A robot's battery slides into its tray from the front, and this part keeps it from sliding out again when the robot brakes or bumps into something; reckon with 93 N, the pack's own weight. A technician removes it by hand at each battery change. The datum is the battery's front face, on its midline, at floor-plate level. M5 threads lie in the plate 27 mm ahead and 48 mm to each side, and knurled screws with 20 mm heads fit them. The pack's handle starts 46 mm up, the tray's mouth is 145 mm wide, and the outer cover stands 53 mm ahead. A foam strip, 60 x 25 x 6 mm, should take up the pack's tolerance with about 2 mm of squeeze. 200 are needed yearly.

A plain angle does this job: one leg lies under the thumb screws and the other stands before the pack. It is cut from 2 mm DC01, bent once and zinc plated. The edges of its outline are broken by 0.2 mm on both sides before it is plated; left sharp from cutting, they can cut the technician who lifts it out.

The upright is 34 mm high, which gives the 25 mm foam a full seat and stays 12 mm below the handle. It stands 4 mm from the battery, so the 6 mm foam is squeezed by 2. The width of 124 mm fits inside the tray's mouth and leaves room for both 20 mm screw heads.

The foot runs 35 mm forward, with 5.5 mm holes 23 mm from the upright's back, so fingers can get round the knurls. It ends 14 mm short of the cover.

The foam's middle is about 20 mm up. There 93 N bends the upright with under 2 N m, or some 20 MPa across its full width, so it needs no ribs.

CAD program (CadQuery, mm):

```python
"""Battery keeper. Its foam presses the battery against the tray's stop; two thumb screws hold it.

x runs forward and z up; the origin lies on the floor plate at the middle of the upright's back, 4 mm ahead of the battery's front face.
"""

import cadquery as cq

TRAY_T = 2
KEEPER_W, KEEPER_H, KEEPER_FOOT, KEEPER_SCREW = 124, 34, 35, (23, 48)
EDGE_BREAK = 0.2  # on both sides of the outline, before plating; a hand meets it at each battery change
CLEAR = {3: 3.4, 4: 4.5, 5: 5.5, 6: 6.6, 8: 9}


def pair(at, half):
    """Two spots, half to each side of at along y."""
    return [(at[0], at[1] + side * half) for side in (-1, 1)]


def folded(height, foot, t, r):
    """The section of a bent sheet t thick, an upright and a foot: its bend has the inner radius r."""
    return (
        cq.Workplane("XZ")
        .moveTo(t, height)
        .lineTo(0, height)
        .lineTo(0, t + r)
        .tangentArcPoint((t + r, 0), relative=False)
        .lineTo(foot, 0)
        .lineTo(foot, t)
        .lineTo(t + r, t)
        .tangentArcPoint((t, t + r), relative=False)
        .close()
    )


t = TRAY_T
screw_holes = (
    cq.Workplane("XY")
    .pushPoints(pair((KEEPER_SCREW[0], 0), KEEPER_SCREW[1]))
    .circle(CLEAR[5] / 2)
    .extrude(t)
)
keeper = folded(KEEPER_H, KEEPER_FOOT, t, t).extrude(KEEPER_W / 2, both=True).cut(screw_holes)
keeper = (
    keeper.faces("<Y or >Y or >X or >Z")
    .edges()
    .filter(lambda edge: edge.Length() > 1.5 * t)  # without the short edges through the sheet
    .chamfer(EDGE_BREAK)
)

result = keeper
```
